Rain must stay out of the joint between a drone and its gimbal, from -20 to 50 °C, at two places that one part has to serve. It lives in a recess of the hand-turned lock grip, 37.4 mm across and 0.9 mm deep, round a lug ring's neck of 29 mm diameter; measured from the recess's floor, the aircraft's flat rim comes to rest at 0.9 mm, over a radius of about 17 mm, and the lug ring has a downward shoulder at 2.2 mm, from 29 to 30.6 mm diameter. The lug ring's three lugs reach 17.5 mm radius and take up 138° of the circle in all; they enter the aircraft through gaps in its rim, which stay open once the lugs are turned. The lug ring turns together with the grip and has a little axial play, which should be taken up with enough friction that it stays where the user leaves it; the yearly need is 1,500.

Silicone stays elastic over the whole temperature range, and a compression mould gives both sealing edges in one ring. The mould parts at the flat underside, so no flash crosses a sealing edge.

The base is 0.6 mm thick and 37.2 mm across, an easy drop into the recess, where it is bonded. At 18 mm radius a bead rises to 1.2 mm. The aircraft's rim stops at 0.9 mm and squeezes it by 0.3 mm. The bead narrows from 1.1 to 0.4 mm, so it yields without a heavy push.

The lugs' reach sets the bead's radius. At 16.9 mm the crest would end at 17.1 mm, 0.4 mm inside that reach, and would meet no rim at the three gaps, over 138° of the circle. At 18 mm the crest runs from 17.8 to 18.2 mm, outside the lugs, and the bead's foot still ends within the base, at 18.55 mm. The rim is known to be flat only at about 17 mm radius, so measure it before the mould is made: its gaps must end short of 17.8 mm radius, and its flat must reach beyond 18.2 mm.

At the bore a lip stands 2.6 mm high under the shoulder at 2.2 mm. The 0.4 mm squeeze, 15% of its height, seals there and pushes the lug ring upward, which takes up its play and gives the friction. As ring and grip turn together, the lip doesn't rub on the shoulder. Its 29.05 mm bore just passes the neck.

The part in build123d (millimetres):

```python
"""Head seal. Its bead seals against the aircraft's rim, outside the lugs' reach. Its lip seals under the lug ring, and presses the ring upward so that it stays where it is turned."""

from build123d import *

RIM_BORE = 37.4
SEAL_T = 0.6
SEAL_BEAD_R = 18
SEAL_LIP_H = 2.6
NECK_D = 29
BAYONET_D = 30.6


def half_section(points):
    """Half of a turned piece, from (radius, height) points."""
    with BuildSketch(Plane.XZ) as section:
        Polygon(*points, align=None)
    return section.sketch


SEAL_BORE, SEAL_D = NECK_D + 0.05, RIM_BORE - 0.2
SEAL_PROFILE = [
    (SEAL_BORE / 2, 0), (SEAL_D / 2, 0), (SEAL_D / 2, SEAL_T), (SEAL_BEAD_R + 0.55, SEAL_T), (SEAL_BEAD_R + 0.2, SEAL_T + 0.6), (SEAL_BEAD_R - 0.2, SEAL_T + 0.6), (SEAL_BEAD_R - 0.55, SEAL_T),
    (BAYONET_D / 2 + 0.2, SEAL_T), (BAYONET_D / 2, SEAL_LIP_H), (SEAL_BORE / 2, SEAL_LIP_H),
]

with BuildPart() as seal:
    revolve(half_section(SEAL_PROFILE), Axis.Z)

result = seal.part
```
